Mount a leaning 27 inch monitor on a robot's two masts. With the front cover and glass that hang on it, it weighs about 12 kg; a visitor adds 30 N, 243 mm above its centre.

Datum: two 5 mm dowels on the masts' outer faces, 115 from the middle and 3 proud, on the masts' axes.
- M6 screws into those faces 135 below, 40 above and 215 above the dowels.
- The masts are 30 square. Across their rear faces lies a shelf's flange, 236 wide, from 168 to 218 above the dowels.
- The monitor's mounting plane leans back 11°. The centre of its 200 × 400 M4 pattern lies 94.5 ahead of the axes and 49 up. Two rails, 3.04 thick, lie between the monitor and this part, one at each row of holes, and carry the front cover.
- Up the slope from that centre, an electronics box, 140 × 130, sticks out 83 above it.
- Two boards mount behind: M3 on 138 × 94, 75 below centre, and on 62 × 22, 185 below.

It must go on from the front and shift 2.5 fore and aft, to match the covers. Make 200 a year.

The leaning plane and the upright masts meet in a channel: a web behind the monitor and two cheeks that lap the masts. One flat blank, 1.52 mm DC01, is laser cut, bent twice and zinc plated. The cheeks are deep in the direction of the push, so thin sheet is stiff enough to handle.

The channel is 456 long. The cheeks are cut upright, 12 behind the masts' axes, so they cover nearly the whole mast, yet end 3 mm ahead of the shelf's flange. Cut 13 behind, they would meet it after 2 mm of the 2.5 that they must shift aft. In each, an open slot 5.1 high with a 45° mouth slides onto the dowel from the front, and the dowel carries the weight while the screws go in. It doesn't stop the monitor, whose weight lies about 100 ahead, from tipping forward out of the slots: someone must hold the top until the top screw on each side is in. The three screw slots are level, 12 × 6.6, which gives an M6 3 mm either way.

The web has a 146 × 136 window for the electronics box, 4.5 mm holes for the monitor and 4.2 mm holes for the boards' standoffs.

The model, in FreeCAD:

```python
"""Display carrier.

The part's origin is the centre of the monitor's hole pattern, on the web's front face; y runs up the slope, z toward the monitor.
The masts, dowels and screws are given in the robot's frame, y aft and z up from the floor: there the dowels lie at y 10, z 720.
"""

import math
import FreeCAD as App
import Part
from FreeCAD import Vector

PLATE = 6.35
DECK = 3.04
THIN = 1.52
CLEAR = {3: 3.4, 4: 4.5, 5: 5.5, 6: 6.6, 8: 9}  # clearance holes for screws
STANDOFF_D = 4.2
BODY_Z = 256
LEAN, FACE_Y, FACE_Z = 11, -195, 316  # lean of the glass, and its lowest point
GLASS_L = 918
LEDGE = 2
UP = Vector(0, math.sin(math.radians(LEAN)), math.cos(math.radians(LEAN)))
FACE = App.Placement(Vector(0, FACE_Y, FACE_Z) + UP * (GLASS_L / 2), App.Rotation(Vector(1, 0, 0), 90 - LEAN))
DISPLAY_V = 7
DISPLAY = (360, 622, 20)  # open-frame module
DISPLAY_BOX, DISPLAY_BOX_V = (140, 130, 24), 83  # its electronics
VESA = [(u, v) for u in (-100, 100) for v in (-200, 200)]  # VESA 200 x 400, M4
UPPER_DECK_Z = BODY_Z + 4
UPPER_DECK_TOP = UPPER_DECK_Z + PLATE
MAST = 30
MAST_L = 830
MAST_X = 100
MAST_Y = 10
MAST_TOP = UPPER_DECK_TOP + MAST_L
DOWEL_SLIP = 5.1
CARRIER_L, CARRIER_Z, CARRIER_DOWEL_Z = 456, (585, 760, 935), 720
CARRIER_SLOT = 12  # level slots, by which the front shell's edge is set to the masts


def corners(x, y):
    return [(s * x, t * y) for s in (1, -1) for t in (-1, 1)]


INTERFACE_V = -75
INTERFACE_HOLES = corners(69, 47)
TOUCH_V = -185
TOUCH_HOLES = corners(31, 11)
DISPLAY_AT = FACE * App.Placement(Vector(0, DISPLAY_V, -LEDGE), App.Rotation())
CARRIER_AT = DISPLAY_AT * App.Placement(Vector(0, 0, -DISPLAY[2] - DECK), App.Rotation())


def moved(points, x, y):
    return [(x + a, y + b) for a, b in points]


def block(half_width, length, height, top, radius):
    """Block centred on the y axis, its two upper long edges rounded."""
    box = Part.makeBox(2 * half_width, length, height, Vector(-half_width, -length / 2, top - height))
    edges = [e for e in box.Edges
             if e.CenterOfMass.z > top - 0.01 and abs(e.CenterOfMass.x) > half_width - 0.01]
    return box.makeFillet(radius, edges)


def rounds(points, d):
    """Cutters of one size for round holes in the web."""
    return [Part.makeCylinder(d / 2, THIN + 2, Vector(x, y, -THIN - 1)) for x, y in points]


def slot(y, z, length, d, reach):
    """Cutter for a level slot through both cheeks, in the robot's frame."""
    r, a = d / 2, (length - d) / 2
    x = -reach
    outline = [
        Part.LineSegment(Vector(x, y - a, z - r), Vector(x, y + a, z - r)),
        Part.Arc(Vector(x, y + a, z - r), Vector(x, y + a + r, z), Vector(x, y + a, z + r)),
        Part.LineSegment(Vector(x, y + a, z + r), Vector(x, y - a, z + r)),
        Part.Arc(Vector(x, y - a, z + r), Vector(x, y - a - r, z), Vector(x, y - a, z - r)),
    ]
    return Part.Face(Part.Wire([c.toShape() for c in outline])).extrude(Vector(2 * reach, 0, 0))


half, depth = MAST_X + MAST / 2 + THIN, 165
reach = half + 1

# bent sheet, inside radii are THIN
carrier = block(half, CARRIER_L, depth, 0, 2 * THIN).cut(
    block(half - THIN, CARRIER_L + 2, depth, -THIN, THIN))

# the cheeks end upright, along the mast, 3 ahead of the shelf's flange
edge_y = MAST_Y + 12
cuts = [Part.makeBox(2 * reach, CARRIER_L, MAST_TOP, Vector(-reach, edge_y, 0))]
cuts += [slot(MAST_Y, z, CARRIER_SLOT, CLEAR[6], reach) for z in CARRIER_Z]

# it slides onto the dowels
cuts.append(slot(edge_y, CARRIER_DOWEL_Z, 24 + CARRIER_SLOT, DOWEL_SLIP, reach))
k = 8 / math.sqrt(2)
lead_in = Part.makePolygon([Vector(-reach, edge_y + a, CARRIER_DOWEL_Z + b)
                            for a, b in ((k, 0), (0, k), (-k, 0), (0, -k), (k, 0))])
cuts.append(Part.Face(lead_in).extrude(Vector(2 * reach, 0, 0)))

for y, z, d in ((-61, 600, 70), (-51, 715, 50), (-41, 820, 30)):
    cuts.append(Part.makeCylinder(d / 2, 2 * reach, Vector(-reach, y, z), Vector(1, 0, 0)))

to_carrier = CARRIER_AT.inverse().toMatrix()
for c in cuts:
    carrier = carrier.cut(c.transformed(to_carrier))

width, height = DISPLAY_BOX[0] + 6, DISPLAY_BOX[1] + 6
window = Part.makeBox(width, height, THIN + 2, Vector(-width / 2, DISPLAY_BOX_V - height / 2, -THIN - 1))
window = window.makeFillet(6, [e for e in window.Edges if e.BoundBox.ZLength > 1])
holes = rounds(VESA, CLEAR[4])
holes += rounds(moved(INTERFACE_HOLES, 0, INTERFACE_V) + moved(TOUCH_HOLES, 0, TOUCH_V), STANDOFF_D)
for c in [window] + holes:
    carrier = carrier.cut(c)

result = carrier.removeSplitter()
Part.show(result)
```
